- Takes the torque from a gear reducer's output into a flexible disc coupling. It also carries the dog and the flag that limit and home the axis.
- Datum: the output's face and axis. The output is Ø76 and stands 4 mm above the reducer's Ø90 housing. It has twelve M4 threads at 28.5 mm radius, one of them at 0°.
- The reducer's fast hollow shaft, Ø35, stands 1 mm above that face. A slow Ø18.5 shaft passes through its middle.
- Three coupling sleeves stand on the hub at 41.5 mm radius, at 80°, 200° and 320°. Their M5 screws end 0.3 mm above the datum face.
- Stop dog: M5 at 41.6 mm radius, at -7° and 47°. It hangs down past the hub, starting 50 mm from the axis.
- Home flag: M3 at 41.4 mm radius, at 243° and 259°.
- 40 N m peak, both ways; dry air; 150 a year.

The hub has to be centred on the output without touching what spins inside it. I turn it from 304 stainless as a 7 mm disc, with a rim that drops 3 mm round the Ø76 output. The rim centres the hub and stays 1 mm above the reducer's housing.

The bore is Ø38, which leaves 1.5 mm round the Ø35 shaft that stands up into it.

At 7 mm thick, the hub gives the coupling screws 6.7 mm of thread, 1.3 diameters, which is ample in steel. Under 40 N m each of the three carries 40 / 0.0415 / 3 = 321 N, and each of the twelve output screws 117 N.

The outside is Ø97, so the dog hangs past with 1.5 mm to spare. The threads for sleeves, dog and flag go right through and are drilled from the top in one setup, so their angles agree with each other.

The part in build123d (millimetres):

```python
"""Coupling hub. Is centred on the reach reducer's output, and carries the coupling's sleeves, the stop dog and the home flag."""

import math
from build123d import *

CLEAR = {3: 3.4, 4: 4.5, 5: 5.5, 6: 6.6, 8: 9}
REDUCER_BOLTS = 12
OUTPUT_D = 76
OUTPUT_BOLT_R = 28.5
COLLAR_D, COLLAR_H = 86, 3  # the rim's drop round the output is 3; the 86 is not used here, as the rim runs out to COUPLING_D
COUPLING_D = 97
COUPLING_BOLT_R = 41.5
COUPLING_HUB_BORE, COUPLING_HUB_T, REACH_FLAG_SCREWS = 38, 7, [(41, -6), (41, 6)]
REACH_DOG_ANGLE = 20
COUPLING_ANGLE = REACH_DOG_ANGLE + 60  # the dog lies midway between two sleeves
REACH_DOG_SCREWS = [(37, -19), (37, 19)]
REACH_HOME_ANGLE = 245
REACH_FLAG_R, REACH_FLAG_W = 67, 14
REACH_FLAG_ANGLE = REACH_HOME_ANGLE + math.degrees(math.atan(REACH_FLAG_W / 2 / REACH_FLAG_R))
UP = Rot(0, 0, 0)
BELOW = (Align.CENTER, Align.CENTER, Align.MAX)


def polar(r, angle):
    return r * math.cos(math.radians(angle)), r * math.sin(math.radians(angle))


def circle_of(r, count, start=0):
    return [polar(r, start + 360 * k / count) for k in range(count)]


def on(points, z=0, way=UP, frame=UP):
    """Places on a level face; their z points out of it."""
    return [frame * Pos(x, y, z) * way for x, y in points]


def level(z, angle=0):
    return Pos(0, 0, z) * Rot(0, 0, angle)


def drill(places, d, depth):
    with Locations(*places):
        Cylinder(d / 2, depth, align=BELOW, mode=Mode.SUBTRACT)


def section(*corners):
    """Half section of a turned piece, from corners (radius, z) or (radius, z, chamfer)."""
    points = []
    for k, corner in enumerate(corners):
        here = Vector(corner[:2])
        beside = [Vector(corners[(k + step) % len(corners)][:2]) for step in (-1, 1)]
        points += [here + (other - here).normalized() * corner[2] for other in beside] if corner[2:] else [here]
    return Plane.XZ * Face(Wire.make_polygon(points))


def collar():
    """Corners of the collar under z = 0 that fits a reducer's output, outward."""
    return (OUTPUT_D / 2, 0), (OUTPUT_D / 2, -COLLAR_H, 0.3), (COLLAR_D / 2, -COLLAR_H, 0.3), (COLLAR_D / 2, 0)


OUTPUT_SCREWS = circle_of(OUTPUT_BOLT_R, REDUCER_BOLTS)
DISC_HOLES = circle_of(COUPLING_BOLT_R, 6, COUPLING_ANGLE)
DRIVING_BOLTS = DISC_HOLES[::2]

t, bore, rim = COUPLING_HUB_T, COUPLING_HUB_BORE / 2, COUPLING_D / 2
with BuildPart() as hub:
    revolve(section((bore, 0, 0.5), *collar()[:2], (rim, -COLLAR_H, 0.5), (rim, t, 0.5), (bore, t, 0.5)))
    drill(on(OUTPUT_SCREWS, t), CLEAR[4], t)
    drill(on(DRIVING_BOLTS, t), 5, t + COLLAR_H)  # M5
    drill(on(REACH_DOG_SCREWS, t, frame=level(0, REACH_DOG_ANGLE)), 5, t + COLLAR_H)  # M5
    drill(on(REACH_FLAG_SCREWS, t, frame=level(0, REACH_FLAG_ANGLE)), 3, t + COLLAR_H)  # M3

result = hub.part
```
